We need the visible skin for a delivery robot's lower door. It must match the body, and guests may pry at it with 100 N. 2,000 a year.

Heights are from the floor, the rest from the body's axis. The door's room is 340 mm wide. Its lower edge is at 396 over the middle 176 mm and 404 at the sides. Its upper edge is at 680, and dips from 40 mm either side to 668 at the centre. Stay 0.8 mm inside it.

The body's front is 235, 225 and 216 mm forward at heights 450, 530 and 610, and 176 to 183 at the door's sides.

A carrier behind has a flat face 174 mm forward, with 4.2 mm tapping screws 122 mm either side at 449 and 622.75. A flat green trim is glued on 212.8 mm forward: an arc from ±41 at 678 down to 648, top edge dipping to 665.

The surface curves both ways and will be seen up close, so it is moulded: white ABS, 3 mm thick, from a polished tool. It is gated on the lower edge, where the mark doesn't face the guest. The outline stays 0.8 mm inside its room: 338.4 mm wide, with 6 mm corners.

Four bosses run back from the skin to the carrier's flat face. They are 7.5 mm across at their seats, with 3.5 mm holes for the tapping screws, and the holes continue down to the wall so that less plastic gathers behind the visible face. Guests pry at an edge, so the bosses don't share the 100 N evenly. The worst place is an upper corner, 167 mm to the side and 141 mm above the bosses' middle, while the bosses sit at 122 and 87 mm. With a stiff skin the nearest boss then takes 25 × (1 + 167/122 + 141/87) = 100 N. Over its 35 mm² at the seat that is about 3 MPa, and ABS yields at about 40, so the boss holds the pull. The skin is worse off: the corner stands 70 mm out from that boss, and 100 N × 70 mm on a section 150 mm wide and 3 mm thick gives about 31 MPa if it were flat. Its curve helps, but the stress gathers at the boss's root, which bends too. So the 100 N is not yet proven: pry a first moulding at this corner before the tool is polished. If the root whitens or cracks, gussets can still be cut into the tool there.

The trim is flat, but the skin curves. So it gets a flat seat 212.8 mm forward, 0.3 mm larger all round: built up where the skin lies further back, cut in where it stands further forward.

Bosses and seat all face along the mould's opening direction, so the tool needs no slides.

The model, in build123d:

```python
"""Lower door."""

import math
from functools import cache
from build123d import *

SIDES = (-1, 1)
WALL = 3
SEAM = 0.8
PIN_DRAFT = math.tan(math.radians(0.6))
BODY = [(338, 252, 249, 1.9), (378, 244, 244, 2.0), (450, 229, 235, 2.35), (530, 213, 225, 3.0), (610, 198, 216, 4.0),
        (694, 194, 211, 5.0), (800, 201, 212, 5.2), (900, 207, 213, 5.2), (978, 206, 211.5, 5.2), (1010, 204.5, 210.5, 5.2)]
BAND_Z = 694
BAND_H = 28
DOOR_HALF = 170
DOOR_EDGE = {"lower": [(88, 396), (DOOR_HALF, 404), (DOOR_HALF, BAND_Z - BAND_H / 2), (40, BAND_Z - BAND_H / 2), (0, 668)],
             "upper": [(0, 716), (30, BAND_Z + BAND_H / 2), (DOOR_HALF, BAND_Z + BAND_H / 2), (DOOR_HALF, 909), (77, 931), (58, 913), (38, 914), (0, 921)]}
CRESCENT_Y = -212.8
FLANGE_T = 1
SHEET = 3


def both(*points):
    """Each point on the left, then on the right."""
    return [(s * p[0], *p[1:]) for s in SIDES for p in points]


FLOOR_Z = 388
SHELF_Z = 682
ROOF_Z = 921
FLOOR_TOP = FLOOR_Z + SHEET
SHELF_TOP = SHELF_Z + SHEET
CABIN = {"lower": (FLOOR_TOP, SHELF_Z, 405), "upper": (SHELF_TOP, ROOF_Z, 713)}  # floor, ceiling, top of the lip
ARM_T = 6
LOW_ARM_Z = {"lower": 409, "upper": 719}
TOP_ARM_Z = {door: CABIN[door][1] - 25 for door in CABIN}
SHORT_COLLAR = 3
TOP_COLLAR, TOP_FLOAT = 1.5, 1.75  # the lower arm carries the door; the upper one floats by more than welding and bending stray
PANEL_Z = {door: (LOW_ARM_Z[door] + ARM_T + FLANGE_T + SHORT_COLLAR, TOP_ARM_Z[door] - FLANGE_T - TOP_FLOAT - TOP_COLLAR) for door in CABIN}
PANEL_Y = -172
PANEL_T = 2
DOOR_SCREWS = {door: both((122, low + 30), (122, high - 30)) for door, (low, high) in PANEL_Z.items()}


def across(y):
    """The plane at y, drawn in (x, z); it faces the front."""
    return Plane.XZ.offset(-y)


def outline(points, radius=0.0, grow=0.0):
    """A polygon, grown all round, with rounded corners."""
    points = list(points)
    if sum(a[0] * b[1] - a[1] * b[0] for a, b in zip(points, points[1:] + points[:1])) < 0:
        points.reverse()
    corners = [Vector(p) for p in points]
    outs = [Vector(b.Y - a.Y, a.X - b.X).normalized() for a, b in zip(corners, corners[1:] + corners[:1])]
    with BuildSketch() as sketch:
        Polygon(*[p + (a + b) * (grow / (1 + a.dot(b))) for p, a, b in zip(corners, outs[-1:] + outs, outs)], align=None)
        if radius:
            fillet(sketch.vertices(), radius)
    return sketch.sketch


def mirrored(half):
    return [*half, *[(-x, z) for x, z in reversed(half) if x]]


def taper(at, way, d, length, slope):
    """A drafted pin or hole: d across where it starts."""
    return Solid.make_cone(d / 2, d / 2 + slope * length, length, Plane(at, z_dir=way))


def bosses(seats, way, within, floor, d=7.5, pilot=3.5, length=60):
    """Screw bosses on the part being built: from their seats to the wall, cored down to it."""
    for seat in seats:
        add(taper(seat, way, d, length, PIN_DRAFT) & within)
        add(taper(seat, way, pilot, length, -PIN_DRAFT) & floor, mode=Mode.SUBTRACT)


def ring(z, a, b, n, inset=0.0):
    """A level section of the body, a superellipse, set in by a wall."""
    points = []
    for k in range(48):
        c, s = -math.sin(k * math.pi / 24), math.cos(k * math.pi / 24)
        r = (abs(c) ** n + abs(s) ** n) ** (-1 / n)
        normal = Vector(math.copysign(abs(c) ** (n - 1), c) / a, math.copysign(abs(s) ** (n - 1), s) / b).normalized()
        points.append(Vector(a * r * c, b * r * s, z) - normal * inset)
    return Wire([Edge.make_spline(points, periodic=True, parameters=list(range(49)))])


@cache
def skin(inset=0.0):
    return Solid.make_loft([ring(*row, inset) for row in BODY])


def door_outline(door, grow):
    return outline(mirrored(DOOR_EDGE[door]), 6, grow)


def crescent_outline(grow=0.0):
    with BuildSketch() as sketch:
        with BuildLine():
            ThreePointArc((-41, 678), (0, 648), (41, 678))
            Polyline((41, 678), (0, 665), (-41, 678))
        make_face()
        fillet(sketch.vertices(), 2)
        if grow:
            offset(amount=grow)
    return sketch.sketch


def panel(sketch, outer=0.0, inner=WALL):
    """The part of the body's skin that lies in front of a sketch."""
    with BuildPart() as part:
        extrude(sketch, 300)
        add(skin(outer), mode=Mode.INTERSECT)
        add(skin(inner), mode=Mode.SUBTRACT)
    return part.part


def door_skin(door):
    with BuildPart() as part:
        add(panel(Plane.XZ * door_outline(door, -SEAM)))
        bosses([(x, PANEL_Y - PANEL_T, z) for x, z in DOOR_SCREWS[door]], (0, -1, 0), skin(2), skin(2.5))
    return part.part


with BuildPart() as part:
    add(door_skin("lower"))
    extrude(across(CRESCENT_Y) * crescent_outline(0.3), 2, dir=(0, 1, 0))
    extrude(across(CRESCENT_Y) * crescent_outline(0.3), 2, dir=(0, -1, 0), mode=Mode.SUBTRACT)

result = part.part
```
